In the flat gearbox of a robot vacuum's side brush, this double gear stands between motor and output. It turns freely on a fixed 2 mm steel pin. Heights are from the case's floor; the cover lies at 7.0.

- Motor pinion: 9 teeth, module 0.5, shift +0.3, centre distance 15.75, from 4.3 to 6.7.
- Output gear: 54 teeth, module 0.5, shift -0.3, centre distance 16, from 0.4 to 3.5. It peaks at 0.08 N·m when the brush jams. Its 3 mm shaft goes on up through the cover.
- Pressure angle 20°. Overall reduction about 32:1, at 180 rpm on the brush.
- Round the pin, the cover has a ring groove from radius 1.8 to 3.8, 0.5 deep.
- Case radius round the pin at least 14.7.
- Hair and dust are kept out; grease for life.
- Two per robot: 400,000 a year.

The centre distances settle both sets of teeth. Against the motor, 15.75 x 2 / 0.5 - 9 gives 54 teeth. Against the output, 16 x 2 / 0.5 - 54 gives 10. Together they reduce 6 x 5.4 = 32.4 times.

Acetal slides well on a steel pin, so the gear needs no bush; its bore is 2.15 mm. The small pinion is the critical end. A jam puts 0.08 / 0.0135 = 6 N on its teeth, shared over 3.1 mm of face. A shift of +0.3 thickens their roots and leaves 0.95 mm of plastic above the bore.

The pinion fills 0.1 to 4.1 and the wheel 4.1 to 6.6, so the wheel passes 0.6 mm over the output gear, and its teeth pass 0.65 mm beside that gear's shaft. A 6.8 mm hub reaches 6.9, which leaves 0.1 mm of play at each end.

The mould feeds through a pin gate on that hub. Its small scar runs in the cover's groove, and the thrust falls on the smooth land inside it.

CAD program (CadQuery, mm):

```python
"""Brush idler. z = 0 lies 1.5 below the case's floor."""

from math import acos, cos, degrees, pi, radians, sin, tan
import cadquery as cq

BRUSH_FIRST, BRUSH_SECOND = (0.5, 9, 54), (0.5, 10, 54)
PRESSURE_ANGLE, SHIFT, BACKLASH = 20, 0.3, 0.2  # shift and backlash in modules
PIN_D = 2
GEAR_HUB = 6.8
BRUSH_CASE_H = 8.5
BRUSH_LAYER_A = (5.6, 8.1)


def polar(r, angle):
    return r * cos(radians(angle)), r * sin(radians(angle))


def teeth(start, end, module, count, shift=0, turn=0):
    """An involute gear with a tooth on +x, turned by so many pitches."""
    involute = lambda angle: tan(angle) - angle
    pitch, pressure = module * count / 2, radians(PRESSURE_ANGLE)
    base, tip, root = pitch * cos(pressure), pitch + module * (1 + min(shift, 0.2)), pitch - module * (1.25 - shift)
    half = (pi / 2 + 2 * shift * tan(pressure) - BACKLASH / 2) / count + involute(pressure)
    foot, step = max(base, root), 360 / count
    flank = [(r, degrees(half - involute(acos(base / r)))) for r in (foot, foot * 0.6 + tip * 0.4, tip)]
    outline = cq.Workplane("XY", origin=(0, 0, start)).moveTo(*polar(foot, turn * step - flank[0][1]))
    for at in ((k + turn) * step for k in range(count)):
        rise, fall = [polar(r, at - a) for r, a in flank], [polar(r, at + a) for r, a in flank[::-1]]
        gap = [polar(root, at + flank[0][1]), polar(root, at + step / 2), polar(root, at + step - flank[0][1])]
        outline = (
            outline.threePointArc(rise[1], rise[2])
            .threePointArc(polar(tip, at), fall[0])
            .threePointArc(fall[1], fall[2])
        )
        if foot > root:
            outline = outline.lineTo(*gap[0])
        outline = outline.threePointArc(gap[1], gap[2])
        if foot > root:
            outline = outline.lineTo(*polar(foot, at + step - flank[0][1]))
    return outline.close().extrude(end - start)


def pinion(stage, start, end):
    return teeth(start, end, stage[0], stage[1], SHIFT)


def gear_wheel(stage, start, end):
    return teeth(start, end, stage[0], stage[2], -SHIFT, 0.5)


def tip_r(stage):
    return stage[0] * (stage[2] / 2 + 1 - SHIFT)


def disc(d, start, end):
    return cq.Workplane("XY", origin=(0, 0, start)).circle(d / 2).extrude(end - start)


def core(stage, hub, z0, z1):
    """The ring that thins a gear wheel to a web between its hub and its rim."""
    return (
        cq.Workplane("XY", origin=(0, 0, z0))
        .circle(tip_r(stage) - 2.25 * stage[0] - 1.6)
        .circle(hub / 2)
        .extrude(z1 - z0)
    )


result = (
    gear_wheel(BRUSH_FIRST, *BRUSH_LAYER_A)
    .union(pinion(BRUSH_SECOND, 1.6, BRUSH_LAYER_A[0]))
    .union(disc(GEAR_HUB, BRUSH_LAYER_A[1], BRUSH_CASE_H - 0.1))
    .cut(core(BRUSH_FIRST, GEAR_HUB, 7.2, BRUSH_LAYER_A[1]))
    .cut(disc(PIN_D + 0.15, 0, BRUSH_CASE_H))
)
```
